- Closes a hand hole in the hollow arms of a factory robot. Fitters reach the cable harness through it.
- Opening: 165 × 110 mm, with 54 mm corner radii, centred on a flat seat of at least 219 × 164 mm with 77 mm corner radii. Four of the six seats are sunk into the casting, so the lid must fit within their walls.
- Threads in the seat: eight M6, at (±32, ±68) and (±90, ±28) mm from the opening's centre.
- Keeps out dust and knocks; carries no working load.
- Painted surroundings, 0 to 40 °C.
- Six on each robot, 240 a year.

A flat lid with no load needs only to be stiff between its screws, so it is 3 mm S235 sheet, laser-cut and powder-coated. No bend or tool is needed.

The outline is 215 × 160 mm, which laps the opening by 25 mm on every straight side and stays inside the seat. Corners of 75 mm radius follow those of the opening. All eight screws then sit near the middle of the lap, with at least 12 mm from each hole's centre to the edge.

The holes are 6.6 mm, so the lid goes on without fitting. The pattern is symmetrical both ways, so it can't be put on wrongly.

The part in OpenSCAD (millimetres):

```openscad
// Arm cover.

$fn = 256;

CLEAR_M6 = 6.6;  // ISO 273
COVER_W = 215;
COVER_H = 160;
COVER_R = 75;
COVER_HOLES = [for (p = [[32, 68], [90, 28]], i = [-1, 1], j = [-1, 1]) [i * p[0], j * p[1]]];
SHEET = 3;

module rounded_rectangle(w, h, r) {
    offset(r = r)
        square([w - 2 * r, h - 2 * r], center = true);
}

module pierce(points, d) {
    difference() {
        children();
        for (p = points)
            translate(p)
                circle(d = d);
    }
}

module arm_cover() {
    linear_extrude(height = SHEET)
        pierce(COVER_HOLES, CLEAR_M6)
            rounded_rectangle(COVER_W, COVER_H, COVER_R);
}

arm_cover();
```
